This container holds 130 ml of water, buffer, ethanol or bleach below its neck, at -20 to 80 °C, carries a 65 mm high wrap-round label on a straight wall, and must stand on a 10 degree slope within a carton cell 55 mm across, its rim at most 120 mm above the bench. Measured down from the rim, its screw cap has a flat ceiling at 0, a plug ring 18.9 mm across at 0.5 mm that narrows to 18.4 mm at 3.5 mm and needs 0.2 to 0.4 mm of squeeze on the diameter, and a skirt 28.4 mm across ending at 13.5 mm; the thread is 24-410 (23.47 to 23.88 mm over 21.08 to 21.49 mm, pitch 3.175 mm), and a shrink band must catch below the skirt. It sees 0.85 bar inside in the leak test, 0.7 bar with ethanol at 60 °C, above which ethanol's cap is loosened, 0.5 bar with water at 80 °C, and 410 N down on the rim, and 500,000 a year are needed, with tooling kept simple.

The plug needs a round, seamless bore, so the neck is injected on a core rod and only the body is blown. HDPE stays tough at -20 °C and bears all four liquids.

The bore is 18.6 mm, which gives the plug 0.3 mm of squeeze. A lead-in 0.4 mm wide and 0.5 mm deep guides it and leaves 1 mm of flat rim: 64 mm², so 410 N makes 6.4 MPa. A bead 27.8 mm across, its top 15 mm below the rim, clears the skirt by 1.5 mm and anchors the band.

The body is 49 mm across with 72 mm of straight wall, and holds 140 ml below the neck. The wall is 1.4 mm, and the base is thickened inwards to 2 mm; at 0.85 bar the base sees 5 to 9 MPa, depending on how firmly the heel holds it, against a yield of about 26 at 20 °C. Heat sets its thickness: ethanol at 60 °C brings 4 to 8 MPa against a yield of about 13, and water at 80 °C 3 to 5 MPa against about 9. A base of 1.4 mm would see 9 to 16 and 7 to 11 MPa, and could yield in both. The thicker base costs 1 ml.

An arch 1.5 mm deep lifts the gate mark off the bench. It runs out at both sides, so two mould halves release it without a base insert.

The model, in CadQuery:

```python
"""Bottle. Z runs up from the bench; the rim, from which the brief measures down, is at RIM_Z."""

from math import radians, tan
import cadquery as cq

HEIGHT = 111.4
TOP_WALL = 1.5  # of the cap, over the rim
RIM_Z = HEIGHT - TOP_WALL
WALL = 1.4  # of the bottle
BASE_WALL = 2  # at 1.4, hot ethanol or water could make the base yield
DRAFT = 1
NECK_T = 23.7
CAP_T = 24.1
THREAD_D = (NECK_T + CAP_T) / 2  # both threads are drawn plain, midway between the two
ROOT_D, THREAD_START = 21.4, 1.5  # sizes E and S
FINISH_H = 16
THREAD_L, FLANK_H = 8, 0.7
MOUTH_W, MOUTH_H = 0.4, 0.5  # lead-in for the plug
THREAD_Z = RIM_Z - THREAD_START - FLANK_H
BODY_D, HEEL_R = 49, 6
SHOULDER_Z, SHOULDER_SLOPE, SHOULDER_R = 90, 20, 10
NECK_D, NECK_R = 24, 2
BEAD_D, BEAD_H = 27.8, 1
ARCH_W, ARCH_H = 20, 1.5  # the base's push-up: an arch between two flat feet, as two mould halves can't leave a round dome
ARCH_R = 4  # blends the arch into feet and heel
BEAD_Z = RIM_Z - FINISH_H


def slope(degrees):
    return tan(radians(degrees))


def corner(x, z):
    return cq.selectors.NearestToPointSelector((x, z, 0))


def make_vault(wall=0):
    """The round bar that cuts the arch, or with a wall, the one that bounds the base's inside above it."""
    vault_r = (ARCH_W**2 / 4 + ARCH_H**2) / (2 * ARCH_H)
    return (
        cq.Workplane("YZ", origin=(-BODY_D, 0, ARCH_H - vault_r))
        .circle(vault_r + wall)
        .extrude(2 * BODY_D)
    )


def make_body():
    """The bottle's outside as a solid, without bead and thread."""
    r, neck, root = BODY_D / 2, NECK_D / 2, ROOT_D / 2
    wall_top = SHOULDER_Z - (r - neck) * slope(SHOULDER_SLOPE)
    section = (
        cq.Sketch()
        .polygon([(0, 0), (r, 0), (r, wall_top), (neck, SHOULDER_Z), (neck, BEAD_Z),
                  (root, BEAD_Z + BEAD_H), (root, RIM_Z), (0, RIM_Z), (0, 0)])
        .vertices(corner(r, 0)).fillet(HEEL_R).reset()
        .vertices(corner(r, wall_top)).fillet(SHOULDER_R).reset()
        .vertices(corner(neck, SHOULDER_Z)).fillet(NECK_R).reset()
    )
    return (
        cq.Workplane("XZ")
        .placeSketch(section)
        .revolve(360, (0, 0, 0), (0, 1, 0))
        .cut(make_vault())
        .faces("%CYLINDER").faces("<Z").edges()
        .fillet(ARCH_R)
    )


def make_base():
    """What thickens the base inwards to BASE_WALL; it starts within the wall, so that the two fuse."""
    inside = make_vault(BASE_WALL).union(cq.Workplane("XY").circle(BODY_D / 2).extrude(BASE_WALL))
    return make_body().translate((0, 0, WALL / 2)).intersect(inside)


def make_finish(thread_d=THREAD_D):
    """What stands out on the neck: the 24-410 thread, and the bead that anchors a shrink band."""
    root, crest, neck, r = ROOT_D / 2, thread_d / 2, NECK_D / 2, BEAD_D / 2
    end, top, flare = THREAD_Z - THREAD_L, BEAD_Z + BEAD_H, slope(DRAFT)
    return (
        cq.Workplane("XZ")
        .polyline([(root, end - FLANK_H), (crest, end), (crest, THREAD_Z), (root, THREAD_Z + FLANK_H)])
        .close()
        .polyline([(root, BEAD_Z), (neck, BEAD_Z), (r, BEAD_Z + (r - neck) * flare),
                   (r, top - (r - root) * flare), (root, top)])
        .close()
        .revolve(360, (0, 0, 0), (0, 1, 0))
    )


def make_mouth():
    """The cone that opens the bore at the rim."""
    bore = ROOT_D / 2 - WALL
    return (
        cq.Workplane("XZ")
        .polyline([(0, RIM_Z - MOUTH_H), (bore, RIM_Z - MOUTH_H), (bore + MOUTH_W, RIM_Z), (0, RIM_Z)])
        .close()
        .revolve(360, (0, 0, 0), (0, 1, 0))
    )


result = (
    make_body()
    .faces(">Z").shell(-WALL)
    .union(make_base())
    .union(make_finish())
    .cut(make_mouth())
)
```
